One part sets every centre distance in a tape feeder's gear train. Places are (x forward, y up) from the sprocket's axis, in mm. It locates the axle's 4 mm shank at (0, 0), gear posts with 3 and 2 mm seats at (1.41, -20.20) and (-15.30, -23.33), and the motor's 12 mm pilot at (-29.5, -18.5). The 2 mm seat is pressed in. Four M2 motor screws lie 25.5 from the motor's axis, at 59° and every 90° on. Two M2 screws pass the frame's web at (-8.7, 6.8) and (8.7, -6.8). Web and motor bear on the part's front. Keep within 1.1 behind the web at pinions, the sprocket's 12 mm hub and a 25 mm wheel round the 3 mm post; elsewhere 2.6. Stalled, the last mesh carries 20 N·mm x 16.8 x 0.85 / 15.75 mm = 18 N. 4,000 a year; tooling repaid in three.

Only 1.1 mm is free between web and pinions. The part is therefore a flat plate of 304 stainless, 1 mm thick, which leaves 0.1 mm of play.

All four locating bores, of 4, 3, 2 and 12 mm, are in this one sheet. They are reamed in one set-up after stamping, so the centre distances of 20.25, 17 and 15 mm do not depend on the die or on the frame's casting.

The six M2 threads are the difficulty: 1 mm of sheet holds only 2.5 turns. I draw a collar 0.3 mm high and 3 mm across round each. One of 0.8 mm would give 1.8 mm, or 4.5 turns, but it cannot be made: with a 1.8 mm bore for a rolled thread, sheet and collar would need 8.1 mm³, and the sheet within those 3 mm holds only 7.1 mm³, even before it is pierced. At 0.3 mm they need 5.9 mm³, which a 1.2 mm pierced hole leaves, and 1.3 mm gives 3.25 turns. In 304 these strip at about 1.3 kN, while an M2 screw of class 4.8 breaks at 0.9 kN. The collars settle the process, as a progressive die draws them, pierces and blanks in one run, and 12,000 plates in three years share its cost.

The collars point rearward, because web and motor need a flat front. The nearest one passes the 25 mm wheel by 0.6 mm. The outline has seven sides.

CAD program (FreeCAD, mm):

```python
"""Gear plate. One steel plate sets every centre distance of the train."""

import FreeCAD as App
import Part
from FreeCAD import Vector
from math import acos, atan2, cos, degrees, dist, radians, sin, tan


def polar(r, angle, about=(0, 0)):
    return about[0] + r * cos(radians(angle)), about[1] + r * sin(radians(angle))


def heading(a, b):
    return degrees(atan2(b[1] - a[1], b[0] - a[0]))


def apex(a, ra, b, rb):
    """The point ra from a and rb from b, to the right of the line from a to b."""
    d = dist(a, b)
    return polar(ra, heading(a, b) - degrees(acos((ra**2 + d**2 - rb**2) / (2 * ra * d))), a)


MODULE = 0.5
MOTOR_PINION, FIRST_WHEEL, FIRST_PINION, SECOND_WHEEL, SECOND_PINION, SPROCKET_GEAR = 20, 40, 20, 48, 18, 63
AXLE, MOTOR = (0, 0), (-29.5, -18.5)
SECOND = polar(MODULE * (SECOND_PINION + SPROCKET_GEAR) / 2, -86)
FIRST = apex(MOTOR, MODULE * (MOTOR_PINION + FIRST_WHEEL) / 2, SECOND, MODULE * (FIRST_PINION + SECOND_WHEEL) / 2)
GEAR_PLATE_T, COLLAR_H = 1, 0.3  # the sheet within a collar holds no metal for a higher one
GEAR_PLATE = [(-57, -1, 3), (-14, 11, 3), (4, 11, 5), (13, -5, 4), (8, -28, 5), (-5, -35, 3), (-45.5, -44.7, 3.5)]
GEAR_PLATE_SCREWS = [polar(11, 142), polar(11, -38)]
FIRST_POST_SEAT_D = 2
SECOND_POST_SEAT_D = 3
AXLE_D = 4
MOTOR_PILOT_D = 12
MOTOR_SCREWS = [polar(25.5, 59 + 90 * k, MOTOR) for k in range(4)]
GEAR_PLATE_BORES = [(AXLE, AXLE_D), (SECOND, SECOND_POST_SEAT_D), (FIRST, FIRST_POST_SEAT_D), (MOTOR, MOTOR_PILOT_D)]


def profile(outline):
    """A face with straight sides and rounded corners, from (x, y, corner radius) points."""
    points = [Vector(x, y, 0) for x, y, r in outline]
    arcs = []
    for i, p in enumerate(points):
        r = outline[i][2]
        u = (points[i - 1] - p).normalize()
        v = (points[(i + 1) % len(points)] - p).normalize()
        half = u.getAngle(v) / 2
        middle = p + (u + v).normalize() * (r / sin(half) - r)
        arcs.append((p + u * (r / tan(half)), middle, p + v * (r / tan(half))))
    edges = []
    for i, arc in enumerate(arcs):
        edges.append(Part.LineSegment(arcs[i - 1][2], arc[0]).toShape())
        edges.append(Part.Arc(*arc).toShape())
    return Part.Face(Part.Wire(edges))


def cylinders(places, d, w0, w1):
    """Upright cylinders, d across, from level w0 to w1."""
    return [Part.makeCylinder(d / 2, w1 - w0, Vector(x, y, w0)) for x, y in places]


piece = profile(GEAR_PLATE).extrude(Vector(0, 0, GEAR_PLATE_T))
piece = piece.multiFuse(cylinders(MOTOR_SCREWS + GEAR_PLATE_SCREWS, 2 + GEAR_PLATE_T, -COLLAR_H, 0))  # drawn collars for the threads
holes = cylinders(MOTOR_SCREWS + GEAR_PLATE_SCREWS, 2, -COLLAR_H, GEAR_PLATE_T)
for place, d in GEAR_PLATE_BORES:
    holes += cylinders([place], d, 0, GEAR_PLATE_T)

result = piece.cut(holes).removeSplitter()
Part.show(result)
```
